Knives on a spinning disc, 346 mm from its axis, mill ice beside rink boards, and this wall round them stops chips and keeps feet out everywhere except toward the boards. It joins the edge of a round aluminium cover plate, radius 350 mm and 6 mm thick, and carries a rubber skirt outside with 31 holes, 8.8° apart, 24 mm below the plate's top; the row's middle lies 169.5° clockwise, seen from above, from the direction of the boards, which stand 348 mm from the axis. The knife tips are 73 mm below the plate's top and cut up to 5 mm into the ice, where the wall must not touch; 20 a year, in meltwater.

The wall has to follow a circle with only 4 mm between plate edge and knife tips, so it goes outside the plate, at 350 mm inner radius. Its top is flush with the plate's, where the two are welded. Aluminium 5052-H32 rolls well and welds to the plate.

It is laser-cut as a flat strip, rolled, and then tapped. At 6 mm thick it holds M5 threads for the skirt directly, so no nuts stand inside near the knives.

The strip is 63 mm high. In the deepest cut the ice is 68 mm below the plate's top, which leaves 5 mm for the rubber to close.

It spans 287°, so it reaches past the last skirt hole at both ends and leaves a 73° mouth toward the boards. The nearer end stands 26° from the boards' direction, where the rim is well inside their line.

CAD program (build123d, mm):

```python
"""Guard rim."""

from build123d import *

GUARD_R = 350
GUARD_Z = 97
GUARD_T = 6
GUARD_RIM, GUARD_RIM_ARC = (6, 40, GUARD_Z + GUARD_T), 287  # thickness, lower and upper edge; degrees. It is closed all round but for the mouth toward the boards
SKIRT_SCREW_Z, SKIRT_SCREW_ANGLES = 79, [8.8 * k for k in range(-15, 16)]
X = (1, 0, 0)


def facing(at, way, x=None):
    """A place whose z points that way."""
    return Location(Plane(at, x_dir=x, z_dir=way))


def holes(places, d, reach=None):
    """Through holes; a thread is drawn at its major diameter."""
    with Locations(*places):
        Hole(d / 2) if reach is None else Cylinder(d / 2, 2 * reach, mode=Mode.SUBTRACT)


def curved_strip(inner, thickness, low, high, arc, hole):
    """Rolled strip about z, evenly to both sides of x, with the skirt's row of holes at z = 0."""
    with BuildPart() as strip:
        with BuildSketch(Plane.XZ.rotated((0, 0, -arc / 2))):
            with Locations((inner, low - SKIRT_SCREW_Z)):
                Rectangle(thickness, high - low, align=(Align.MIN, Align.MIN))
        revolve(axis=Axis.Z, revolution_arc=arc)
        holes([Rot(0, 0, a) * facing((inner, 0, 0), X) for a in SKIRT_SCREW_ANGLES], hole, 10)
    return strip.part


result = curved_strip(GUARD_R, *GUARD_RIM, GUARD_RIM_ARC, 5)
```
